The rider of a racing motorcycle stands on this peg, and a foot lever turns on its inner end. Taking the floor of the hanger's seat as datum, the seat is 5 mm deep and 19.5 mm across, with two flats 16 mm apart and R3.5 corners, and an M10 bolt reaches 22 mm past the floor; from 5 mm outward come a shim, hub and bush flange, 17.8 mm in all, on a 20 mm bore that must keep about 0.2 mm of end float, and the outer end takes a 21 mm cap with a 9.09 x 20 mm press-in stem. It carries 1,500 N at 71.5 mm from the datum, must grip a wet boot, and is needed 600 times a year.

Bending governs: 1,500 N x 71.5 mm = 107 Nm at the seat. The nose has a section modulus of about 650 mm³ round its threaded hole, so it sees 165 MPa. 7075-T6 yields near 500 MPa and keeps the peg light. It is turned from bar, the nose is milled, and the whole is anodised.

The journal is 19.96 mm across and 23 mm long: 5 mm for the seat, 17.8 for the stack and 0.2 for float. Two flats on the nose, with 0.1 mm of play, stop the peg turning. The M10 thread is 25 mm deep, so the bolt cannot bottom.

A 31 mm flange holds the lever in place, and a cone runs from it down to a 21 mm core. Three knurled bands, 23 mm across, grip the boot; the grooves between them give the knurling tool a run-out. The outer end has a reamed 9 mm seat, 21 mm deep, for the cap.

CAD program (FreeCAD, mm):

```python
"""Footpeg, from its shoulder, with z outward; the floor of the hanger's seat is at z = -23."""

from math import radians, tan
import FreeCAD as App
import Part
from FreeCAD import Vector

HANGER_T = 12
RELIEF_DEPTH, SEAT_DEPTH = 1, 5  # the seat takes the peg's nose
BUSH_BORE = 20
BUSH_FLANGE_T = 1.5
SHIM_T = 1
END_FLOAT, JOURNAL_PLAY = 0.2, 0.04  # journal length and seat depth +-0.02, hub width +-0.05; thin shims take up any float over 0.3
NOSE_D, NOSE_W, NOSE_R, NOSE_PLAY = 19.5, 16, 3.5, 0.1  # two upright flats key the peg to the hanger
NOSE_L = SEAT_DEPTH + 0.3
HUB_T = 15.3
LEVER_OUT = HANGER_T - RELIEF_DEPTH + SHIM_T + END_FLOAT / 2
LEVER_FACE = LEVER_OUT + HUB_T
PEG_OUT = LEVER_FACE + BUSH_FLANGE_T + END_FLOAT / 2
JOURNAL_L = PEG_OUT - (HANGER_T - RELIEF_DEPTH - SEAT_DEPTH)
PEG_L, PEG_D, PEG_CORE_D = 97, 23, 21
FLANGE_D, FLANGE_T, CONE_TOP = 31, 2.5, 7
KNURLS = [(15, 44.5), (53.5, 85), (92, 96)]  # diamond knurled bands, drawn plain; the lathe cuts crossed V grooves 0.8 deep, 40 starts, lead 90
PEG_THREAD_L = 25
CAP_SEAT_D, CAP_SEAT_DEPTH, CAP_PILOT_D, CAP_MOUTH_D = 9, 21, 8.5, 10  # reamed H7; its mouth is what is left of the 60 degree centre
CAP_PILOT_DEPTH = CAP_SEAT_DEPTH + 1


def turned(profile):
    """A piece turned about z from its profile [(r, z), ...]."""
    points = [Vector(r, 0, z) for r, z in profile]
    face = Part.Face(Part.makePolygon(points + points[:1]))
    solid = face.revolve(Vector(0, 0, 0), Vector(0, 0, 1), 360)
    if solid.Volume < 0:
        solid.reverse()
    return solid


def drilled(d, depth):
    """A blind hole down from z = 0, with the drill's point."""
    return turned([(0, 0), (0, -depth - d / 2 * tan(radians(20))), (d / 2, -depth), (d / 2, 0)])


def tapped(d, pitch, length):
    """A blind thread down from z = 0; the core hole runs three pitches further."""
    thread = Part.makeCylinder(d / 2, length, Vector(0, 0, -length))
    return drilled(d - pitch, length + 3 * pitch).fuse(thread)


def nose(play=0):
    width = NOSE_W - play
    blank = Part.makeCylinder((NOSE_D - play) / 2, NOSE_L).common(
        Part.makeBox(width, 2 * NOSE_D, NOSE_L, Vector(-width / 2, -NOSE_D, 0))
    )
    upright = [e for e in blank.Edges if e.BoundBox.ZLength > NOSE_L / 2]
    return blank.makeFillet(NOSE_R, upright)


def peg_profile():
    journal, core, band = (BUSH_BORE - JOURNAL_PLAY) / 2, PEG_CORE_D / 2, PEG_D / 2
    step = band - core
    bands = [p for a, b in KNURLS for p in ((core, a - step), (band, a), (band, b), (core, b + step))]
    return [(journal, -JOURNAL_L), (journal, 0), (FLANGE_D / 2, 0), (FLANGE_D / 2, FLANGE_T),
            (core, CONE_TOP), *bands[:-1], (band - (PEG_L - KNURLS[-1][1]), PEG_L)]


around_nose = Part.makeCylinder(BUSH_BORE, NOSE_L).cut(nose(NOSE_PLAY))
peg_thread = tapped(10, 1.5, PEG_THREAD_L).rotated(Vector(0, 0, 0), Vector(1, 0, 0), 180)

mouth_depth = (CAP_MOUTH_D - CAP_SEAT_D) / 2 / tan(radians(60 / 2))
cap_seat = turned([(0, 0), (0, -CAP_SEAT_DEPTH), (CAP_SEAT_D / 2, -CAP_SEAT_DEPTH),
                   (CAP_SEAT_D / 2, -mouth_depth), (CAP_MOUTH_D / 2, 0)])

peg = turned([(0, -JOURNAL_L), *peg_profile(), (0, PEG_L)])
peg = peg.cut(around_nose.translated(Vector(0, 0, -JOURNAL_L)))
peg = peg.cut(peg_thread.translated(Vector(0, 0, -JOURNAL_L)))
peg = peg.cut(drilled(CAP_PILOT_D, CAP_PILOT_DEPTH).translated(Vector(0, 0, PEG_L)))
peg = peg.cut(cap_seat.translated(Vector(0, 0, PEG_L)))

result = peg.removeSplitter()
Part.show(result)
```
